Where a water cannon's pipe rises through a robot's deck, one part must hold the upper bearing of its turning joint and keep rain out of the hull.

Depths are from its top face, angles about the pan axis:
- Deck surface at 10 mm, under a gasket squeezed to 2 mm. The deck's opening is 140 mm across, with a notch at 0 degrees out to 82 mm radius, 24 mm wide. Five M4 screws on a 79 mm radius, every 60 degrees from 60, pull the deck up.
- A cable gland M16 × 1.5 at 76 mm radius, 0 degrees.
- Bearing housing's face at 25 mm, bore 110 mm, outside 134 mm, with a 0.5 mm shim on it.
- Bearing 80 × 100 × 10 from 26 to 36 mm, pushed in by hand; inner ring 93.6 mm outside.
- Below the bearing a worm 28 mm across lies square to the pan axis, its centre line 64.2 mm from that axis and 45 mm deep.
- Spindle collar 86.6 mm, with a wiping O-ring at 22.3 mm that stands 0.5 mm proud.
- Four M6 cap screws on a 61 mm radius at 30, 150, 210 and 330 degrees, heads below the top face.
- Load: 4.1 kN upward and 180 N m of tipping.
- 60 a year.

One turned piece does both jobs, because a separate deck ring would add a joint that could leak. It is 6061-T6, anodised.

The top is a disc 176 mm across and 8 mm thick. It reaches 6 mm past the notch, and the gland screws into it right above that notch. Five 4.5 mm holes let the deck be drawn up against the gasket, so the sheet needn't be flat.

Below, a 134 mm body passes the deck's opening with 3 mm to spare and ends at 24.5 mm, which leaves room for the shim. A 109.9 mm spigot centres it in the housing, then narrows to 106 mm, which clears the worm by 0.7 mm. The 100 mm bearing seat backs on a shoulder with a 95 mm bore, clear of the turning inner ring.

Thrust puts 1.0 kN on each M6 screw, and the tipping moment up to 1.7 more, depending on where it points. M6 carries that. Counterbores 6.5 mm deep sink the heads. The holes of all nine screws and the gland's thread lead into the hull, so screws and gland are bedded in sealant. The 87 mm bore squeezes the O-ring by 0.3 mm.

CAD program (build123d, mm):

```python
"""Deck flange. z runs downward, and the top face lies at z = -12: a depth in the brief is z + 12."""

import math
from build123d import *

GASKET_GAP = 2
DECK_Z = 405
BEND_R = 80
TILT_Z = 483
SWIVEL_R, BOLT_R, BOLT_ANGLES = 67, 61, (30, 150, 210, 330)
HOUSING_Z = (13, 58)
BEARING_Z = (14, 42)
COVER_BORE = 87
SHIM_T = 0.5
DECK_FLANGE_D = 176
DECK_FLANGE_T = 8
HARNESS_R = 76
FLANGE_SCREW_R = 79
CLEAR = {3: 3.4, 4: 4.5, 5: 5.5, 6: 6.6, 8: 9, 10: 11, 12: 13}
SWIVEL_SEAT = 100


def polar(radius, angle, centre=(0, 0)):
    return centre[0] + radius * math.cos(math.radians(angle)), centre[1] + radius * math.sin(math.radians(angle))


def outline(*corners):
    """A face through corners (x, y) or (x, y, size): a positive size rounds the corner, a negative one chamfers it."""
    spots, ends = [Vector(*c[:2]) for c in corners], []
    for k, corner in enumerate(corners):
        here, size = spots[k], corner[2] if len(corner) > 2 else 0
        back, on = (spots[k - 1] - here).normalized(), (spots[(k + 1) % len(spots)] - here).normalized()
        half = math.radians(back.get_angle(on)) / 2
        reach = size / math.tan(half) if size > 0 else -size
        crown = here + (back + on).normalized() * (size / math.sin(half) - size) if size > 0 else None
        ends.append((here + back * reach, crown, here + on * reach))
    edges = []
    for (start, crown, end), following in zip(ends, ends[1:] + ends[:1]):
        if (end - start).length > 1e-6:
            edges.append(Edge.make_three_point_arc(start, crown, end) if crown is not None else Edge.make_line(start, end))
        if (following[0] - end).length > 1e-6:
            edges.append(Edge.make_line(end, following[0]))
    face = Face(Wire(edges))
    return face if face.normal_at().Z > 0 else -face


def half_section(*corners):
    """The half section of a turned piece, through corners (diameter, z) or (diameter, z, size)."""
    return Plane.XZ * outline(*[(c[0] / 2, *c[1:]) for c in corners])


SWIVEL_BOLTS = [polar(BOLT_R, a) for a in BOLT_ANGLES]
FLANGE_SCREWS = [polar(FLANGE_SCREW_R, 60 * k) for k in range(1, 6)]  # the harness's gland takes the sixth place
PAN_WELD_Z = TILT_Z - BEND_R
COVER_FACE = HOUSING_Z[0] - SHIM_T


def cover_spigot():
    """The inner side of a swivel cover: the face for its shim, its spigot and its bearing seat."""
    low, seat = HOUSING_Z[0], BEARING_Z[0]
    return [(2 * SWIVEL_R, COVER_FACE), (109.9, COVER_FACE), (109.9, low + 4), (106, low + 6), (106, seat + 10, -0.5), (SWIVEL_SEAT, seat + 10, -0.5), (SWIVEL_SEAT, seat), (95, seat), (95, low), (COVER_BORE, low, -0.5)]


FLANGE_UNDER = PAN_WELD_Z - DECK_Z - GASKET_GAP
FLANGE_TOP = FLANGE_UNDER - DECK_FLANGE_T

with BuildPart() as flange:
    revolve(half_section((COVER_BORE, FLANGE_TOP, -1), (DECK_FLANGE_D, FLANGE_TOP, -1.5), (DECK_FLANGE_D, FLANGE_UNDER), (2 * SWIVEL_R, FLANGE_UNDER), *cover_spigot()), Axis.Z)
    with Locations(*[Pos(x, y, FLANGE_TOP) * Rot(180, 0, 0) for x, y in SWIVEL_BOLTS]):
        CounterBoreHole(CLEAR[6] / 2, 5.5, 6.5)
    with Locations((HARNESS_R, 0)):
        Hole(8)  # M16 x 1.5
    with Locations(*FLANGE_SCREWS):  # these draw the top deck up against its gasket
        Hole(CLEAR[4] / 2)

result = flange.part
```
